- Left side plate, seen from the front, of a tilting camera cradle on a drone; the belt pulley drives the cradle through it.
- Datum: the tilt axis, y to the rear, z up, camera level.
- Two rails, 6 mm square, meet the inner face at (-15, -32) and (19, 12), each with an M2.5 thread in its end.
- The pulley lies flat on the outer face. Its 2 mm grooved pin stands 6 mm below the axis and passes on 0.27 N·m.
- A 3.99 mm pivot pin runs through the axis; its nut clamps from inside.
- The belt runs 0.1 mm off the outer face, and the back rail's end swings past it. The front rail's end stays at least 3 mm below it.
- The camera tray's underside is at z = -37.
- Load: a 30 N sideways knock, which arrives at the pivot.
- 100 a year, outdoors in dry air.

With the belt only 0.1 mm away, nothing that passes it may stand proud. The back rail's screw is therefore countersunk flush, 5.6 mm across, in the outer face, and so is the front one, so that both rails take the same screw.

The plate spans from rail to rail with the pivot between, 35 and 22 mm from them. A knock there bends it with 30 x 35 x 22 / 57 = 405 N·mm. Over about 18 mm of width and 2 mm of thickness that is 34 MPa, a third of what phenolic laminate stands, so metal isn't needed. The pulley's pin presses on its hole with 45 N, or 11 MPa.

Routing cuts the outline: a body about 20 mm wide round the pivot, with a foot to the front rail and a short ear to the back one. It leaves 4.5 mm beside each rail's axis and ends level with the tray. The pivot hole is reamed to 4 mm, so that the cradle doesn't rattle on its pin.

The part in build123d (millimetres):

```python
"""Pulley cheek, drawn flat: x runs to the rear, y up, and z inward from the outer face."""

from build123d import *

PLATE_T = 2
CLEAR = {2: 2.2, 2.5: 2.7, 3: 3.2, 4: 4.5}
LEAD_IN = 0.3
DOWEL_D = 2
TILT_D = 4
RAILS = ((-15, -32), (19, 12))
TRAY_TOP = -35
DOWEL_R = 6
SUNK_HEAD = 5.6  # ISO 10642 M2.5


def led_in(d):
    """Cuts a through hole with a lead-in down from the current locations."""
    CounterSinkHole(d / 2, d / 2 + LEAD_IN, counter_sink_angle=90)


def cheek_outline():
    (front_y, front_z), (back_y, back_z) = RAILS
    with BuildSketch() as outline:
        Polygon((front_y - 4.5, TRAY_TOP - PLATE_T), (10, TRAY_TOP - PLATE_T), (10, -4), (back_y + 4.5, back_z - 4), (back_y + 4.5, back_z + 4.5), (back_y - 4.5, back_z + 4.5),
                (9, 10), (-10, 7), (-10, -13), (front_y - 4.5, front_z + 5), align=None)
        fillet(outline.vertices(), 4)
    return outline.sketch


with BuildPart() as cheek:
    extrude(cheek_outline(), PLATE_T)
    with Locations((0, -DOWEL_R)):
        Hole(DOWEL_D / 2)
    with Locations(*[Pos(place) * Rot(180, 0, 0) for place in RAILS]):  # the heads lie flush in the outer face; the back one passes under the belt
        CounterSinkHole(CLEAR[2.5] / 2, SUNK_HEAD / 2, counter_sink_angle=90)
    with Locations(Rot(180, 0, 0)):
        led_in(TILT_D)

result = cheek.part
```
